- Encloses the terminals of a 230/460 V motor, on its round shell. 2,000 a year; halls up to 40 °C.
- Datum: motor axis, under the middle of the lid; z outward, y along it toward the drive end, x across.
- Shell: radius 82.55 mm, M5 threads at x ±14, y 14 and -33. A foam gasket between, 2 mm thick, works at 1.3 mm.
- Through the floor: lead grommet, 22 mm across, at y -20; earth stud on a 10 mm washer at y -41.
- Terminal board: 76 x 54 mm, centred at y 22, underside at z 94, M4 screws at x ±33, y 13. It must be bought insulated below; above, bare live parts reach x ±22 and y 0 to 44.
- Keep 9.5 mm from these to the walls. Metal must be bonded to the shell.
- Lid: gasket face at z 117, M4 screws on 80 x 127 mm; its skirt is 105 x 149 mm inside, 107.4 mm wide outside.
- Supply: 3/4 NPSM conduit, entering from the +x side.

The box needs a curved floor, raised screw seats and a conduit hub. Die casting in A380 forms them together with 3 mm walls; a slide shapes the hub, and only holes and threads remain to be cut.

Four feet pass through the gasket and stand on the shell, so the screws cannot crush the foam below 1.3 mm. Serrated washers under their heads cut through the paint and bond the box.

The room is about 109 mm long at the height of the links, which leaves 10.6 mm from the live parts to the nearest end wall. The floor's windows, 23.5 and 13 mm, clear the grommet and the earth stud's washer.

Two posts carry the board. Their threads are blind, so they do not pierce the floor.

The hub is centred 12 mm beyond the board's edge, where the wires have room to bend. Its face stands 55 mm from the middle, 1.3 mm outside the lid, so that the conduit fitting clears the skirt. The lid's threads lie in a 6 mm rim outside the walls and do not open into the room.

The part in FreeCAD (millimetres):

```python
"""Conduit box."""

import FreeCAD as App
import Part
from FreeCAD import Vector
from math import radians, tan

SHELL_D = 165.1
BOX_W = 88
BOX_L = 114
BOX_R = 16
BOX_FOOT = 78
BOX_TOP = 117
BOX_WALL = 3
RIM_W, RIM_L, RIM_R, RIM_T, LID_SCREWS = 102, 146, 12, 6, (80, 127)
CONDUIT_Y, CONDUIT_Z, CONDUIT_X, CONDUIT_D, CONDUIT_THREAD = -17, 96, 55, 35, 26.67  # 3/4 NPSM; its face stands proud of the lid
CONDUIT_L = 15
PAD_GAP = 1.3
SADDLE_R = SHELL_D / 2 + PAD_GAP
BOX_SCREW_X = 14
BOX_SCREW_Y = (14, -33)
LEAD_Y = -20
BOX_PAD_Z = 88
BOX_FEET_D = 10
LEAD_WINDOW = 23.5
EARTH_Y = -41
EARTH_WINDOW = 13
BOARD_Y = 22
BOARD_Z = 94
BOARD_TAP = 9.2
BOARD_FIX = 66
STUD_PITCH = 18

X = Vector(1, 0, 0)
Y = Vector(0, 1, 0)
Z = Vector(0, 0, 1)


def rounded_wire(width, length, r, z):
    """A rectangle with round corners, centred on the z axis."""
    x, y = width / 2 - r, length / 2 - r
    corners = [(x, y, 0), (-x, y, 90), (-x, -y, 180), (x, -y, 270)]
    arcs = [Part.makeCircle(r, Vector(u, v, z), Z, a, a + 90) for u, v, a in corners]
    edges = []
    for arc, after in zip(arcs, arcs[1:] + arcs[:1]):
        edges += [arc, Part.makeLine(arc.Vertexes[-1].Point, after.Vertexes[0].Point)]
    return Part.Wire(edges)


def tapered_block(width, length, r, depth):
    """A rounded block down from the box's top, with 2 degrees of draft."""
    d = depth * tan(radians(2))
    bottom = rounded_wire(width - 2 * d, length - 2 * d, r - d, BOX_TOP - depth)
    top = rounded_wire(width, length, r, BOX_TOP)
    return Part.makeLoft([bottom, top], True, True)


def cross_cylinder(r):
    """A cylinder along y, about the motor's axis."""
    return Part.makeCylinder(r, 2 * BOX_L, Vector(0, -BOX_L, 0), Y)


def drilled(z, places, d, depth, thread, thread_depth):
    """Holes under a plane, with the drill's point and a plain thread at its major diameter."""
    point = d / 2 * tan(radians(20))
    tools = []
    for x, y in places:
        tools.append(Part.makeCylinder(thread / 2, thread_depth, Vector(x, y, z - thread_depth)))
        tools.append(Part.makeCylinder(d / 2, depth, Vector(x, y, z - depth)))
        tools.append(Part.makeCone(0, d / 2, point, Vector(x, y, z - depth - point)))
    return tools


LID_HOLES = [(i * LID_SCREWS[0] / 2, j * LID_SCREWS[1] / 2) for i in (1, -1) for j in (1, -1)]
BOARD_HOLES = [(s * BOARD_FIX / 2, BOARD_Y - STUD_PITCH / 2) for s in (1, -1)]
BOX_HOLES = [(s * BOX_SCREW_X, y) for y in BOX_SCREW_Y for s in (1, -1)]


def box_form(inset):
    """The conduit box's outside (inset 0) or its room."""
    foot = BOX_FOOT + inset
    form = tapered_block(BOX_W + 2 - 2 * inset, BOX_L + 2 - 2 * inset, BOX_R - inset, BOX_TOP - foot)
    edges = [e for e in form.Edges if abs(e.CenterOfMass.z - foot) < 0.01]
    form = form.makeFillet(4.5 - inset, edges)
    return form.cut(cross_cylinder(SADDLE_R + inset))


box = box_form(0)
box = box.fuse(tapered_block(RIM_W, RIM_L, RIM_R, RIM_T))
box = box.fuse(Part.makeCone(CONDUIT_D / 2, CONDUIT_D / 2 - 0.5, CONDUIT_L,
                             Vector(CONDUIT_X - CONDUIT_L, CONDUIT_Y, CONDUIT_Z), X))
box = box.removeSplitter()
box = box.cut(box_form(BOX_WALL))

for x, y in BOARD_HOLES:
    box = box.fuse(Part.makeCone(4.6, 4, BOARD_Z - BOX_FOOT - 2, Vector(x, y, BOX_FOOT + 2)))
for x, y in BOX_HOLES:
    box = box.fuse(Part.makeCone(6.3, 6, BOX_PAD_Z - SADDLE_R, Vector(x, y, SADDLE_R)))
for x, y in BOX_HOLES:  # feet pass the gasket and limit its squeeze
    box = box.fuse(Part.makeCone(BOX_FEET_D / 2 - 0.3, BOX_FEET_D / 2, 5, Vector(x, y, SADDLE_R - 5)))
box = box.removeSplitter()
box = box.cut(cross_cylinder(SHELL_D / 2))

for y, d in ((LEAD_Y, LEAD_WINDOW), (EARTH_Y, EARTH_WINDOW)):
    box = box.cut(Part.makeCone(d / 2 + 0.5, d / 2 - 0.5, 16, Vector(0, y, BOX_FOOT)))

box = box.cut(Part.makeCylinder(CONDUIT_THREAD / 2, CONDUIT_L + 1,
                                Vector(CONDUIT_X - CONDUIT_L - 1, CONDUIT_Y, CONDUIT_Z), X))
for x, y in LID_HOLES:
    box = box.cut(Part.makeCylinder(2, BOX_TOP + 10, Vector(x, y, 0)))
for x, y in BOX_HOLES:
    box = box.cut(Part.makeCylinder(2.75, BOX_TOP + 10, Vector(x, y, 0)))
for tool in drilled(BOARD_Z, BOARD_HOLES, 3.3, BOARD_TAP + 2, 4, BOARD_TAP):
    box = box.cut(tool)

result = box.removeSplitter()
Part.show(result)
```
